- Job: end stop for the base axis of a robot arm. It carries two crash buffers, one for each direction.
- Datum: the gear's axis and the outer face of its flange.
- It stands on that flange, which is 370 mm across, outside the gear's case, which is 310 mm across.
- Fixing points: two M12 holes on a 344 mm circle, 22.5° apart, for screws of class 12.9. Midway between them a hardened 16 mm pin stands 22 mm proud.
- Buffers: 45 mm across, 60 long, M8 stud 12 long, centred 45 mm above the flange.
- A dog with radial flanks comes round from either side, and its flank meets the buffer 26° from the stop's centre line.
- Crash load: 80 kN along the buffer, once; the buffer is then replaced and the stop stays.
- Yearly need: 200.

The buffer has to meet a radial flank squarely, or it would fold aside instead of crushing. Both faces of the post therefore flare by 26°, the angle at which the dog arrives. The post is 70 mm high and 55 mm deep, so it backs the whole 45 mm buffer above a 20 mm foot.

The shape is a sand casting in ductile iron; the foot, the top and the holes are machined. Just above the foot the bending is 80 kN × cos 26° × 25 mm over about 16,800 mm³, roughly 110 MPa; the outward part of the push brings the worst corner to some 140 MPa.

The pin takes the shear. The push passes 25 mm beside it, so it also twists the stop by 2.0 kN m, until a corner of the foot bears on the gear's case. That corner pushes back with 37 kN, along a line 54 mm from the pin. The two forces lie 46° apart and add up to 109 kN on the pin: 109,000 / 201 = 542 MPa, which is why it is hardened. The foot is 98 mm wide and hollowed to the case's curve. Its screw heads are sunk to leave 11 mm of iron under them.

The screws hold the stop down against a push that acts 45 mm up. The sideways part pulls about 38 kN in the screw beside the struck buffer. The outward part tips the stop over the flange's rim, only 16 mm outside the screws, and pulls 48 kN in each. Together that is 86 kN. An M12 screw yields at about 93 kN in class 12.9 and at 54 kN in class 8.8, so only class 12.9 will do.

The part in CadQuery (millimetres):

```python
"""Base stop."""

import math
import cadquery as cq

PITCH = {3: 0.5, 4: 0.7, 5: 0.8, 6: 1, 8: 1.25, 10: 1.5, 12: 1.75, 16: 2}
CLEARANCE = {3: 3.4, 4: 4.5, 5: 5.5, 6: 6.6, 8: 9, 10: 11, 12: 13.5, 16: 17.5, 20: 22}


def polar(radius, angle):
    return radius * math.cos(math.radians(angle)), radius * math.sin(math.radians(angle))


PRESS = 0.02
WIDE_SLIP = 0.1
BODY = 310
BOLTS = 344
CASE_FLANGE = 18
CASE_BOLTS = 32
BOLT_STEP = 2 * 360 / CASE_BOLTS  # between the two bolts of a stop block
DEPTH = 55
POST = 50
HEIGHT = 70
PAD = (31, 45)
BUFFER = (45, 60, 12)
FLARE = 26
STOP_PLATE = 20
STOP_SEAT = 11
STOP_DOWEL = (16, 60)
STOP_DOWEL_SUNK = 20


def tap_drill(size):
    return round(size - PITCH[size] + 0.01, 1)


def ridge(centre, width, bottom, top, reach):
    """A pad that crosses the parting at y = 0, drafted both ways from it."""
    height, grown = top - bottom, 0.05 * reach
    end = cq.Sketch().rect(width, height).vertices().fillet(3)
    middle = cq.Sketch().rect(width + grown, height + grown).vertices().fillet(3)
    return (
        cq.Workplane("XZ", origin=(centre, reach, (top + bottom) / 2))
        .placeSketch(
            end,
            middle.moved(cq.Location(cq.Vector(0, 0, reach))),
            end.moved(cq.Location(cq.Vector(0, 0, 2 * reach))),
        )
        .loft(ruled=True)
    )


# inner end and outer end of the stop block's post, and half the width of its foot
inner = BODY / 2 + 2
outer = inner + DEPTH
half = round(polar(BOLTS / 2, BOLT_STEP / 2)[1]) + 15
radius = BOLTS / 2


def post_side(x):
    """Half the width of a stop block's post."""
    return POST / 2 + (x - inner - PAD[0]) * math.tan(math.radians(FLARE))


# the flared post on its foot
flare = (
    cq.Workplane("XY", origin=(0, 0, -10))
    .polyline([(x, side * post_side(x)) for x, side in ((inner - 5, -1), (outer + 5, -1), (outer + 5, 1), (inner - 5, 1))])
    .close()
    .extrude(HEIGHT + 20)
)
block = (
    ridge((inner + outer) / 2, DEPTH, -3, HEIGHT + 2, post_side(outer - 2))
    .intersect(flare)
    .union(ridge(inner + 9, 42, -3, STOP_PLATE, half))
)

# trimmed to the height of the stop and to the round body
sleeve = (
    cq.Workplane(cq.Plane((0, 0, 0), (-1, 0, 0), (0, 0, 1)))
    .circle(BODY)
    .circle((BODY + WIDE_SLIP) / 2)
    .extrude(HEIGHT)
)
block = block.intersect(sleeve)

# bolts, with a counterbore above the seat of the head
bolts = [polar(radius, s * BOLT_STEP / 2) for s in (-1, 1)]
seat = (0, 0, STOP_SEAT)
block = block.cut(
    cq.Workplane("XY", origin=seat)
    .pushPoints(bolts)
    .circle(CLEARANCE[12] / 2)
    .extrude(-STOP_SEAT)
)
block = block.cut(
    cq.Workplane("XY", origin=seat)
    .pushPoints(bolts)
    .circle(19 / 2)
    .extrude(STOP_PLATE + 2 - STOP_SEAT)
)

# dowel
block = block.cut(
    cq.Workplane("XY")
    .center(radius, 0)
    .circle((STOP_DOWEL[0] + PRESS) / 2)
    .extrude(STOP_DOWEL[1] - STOP_DOWEL_SUNK - CASE_FLANGE + 2)
)

# buffer threads, each with the drilled run-out under it
thread = BUFFER[2] + 2
for sign in (1, -1):
    face = cq.Plane(
        origin=(inner + PAD[0], sign * POST / 2, PAD[1]),
        xDir=(0, 0, 1),
        normal=(*polar(1, sign * (90 + FLARE)), 0),
    )
    block = block.cut(cq.Workplane(face).circle(8 / 2).extrude(-thread))
    block = block.cut(cq.Workplane(face).circle(tap_drill(8) / 2).extrude(-(thread + 3 * PITCH[8])))

result = block
```
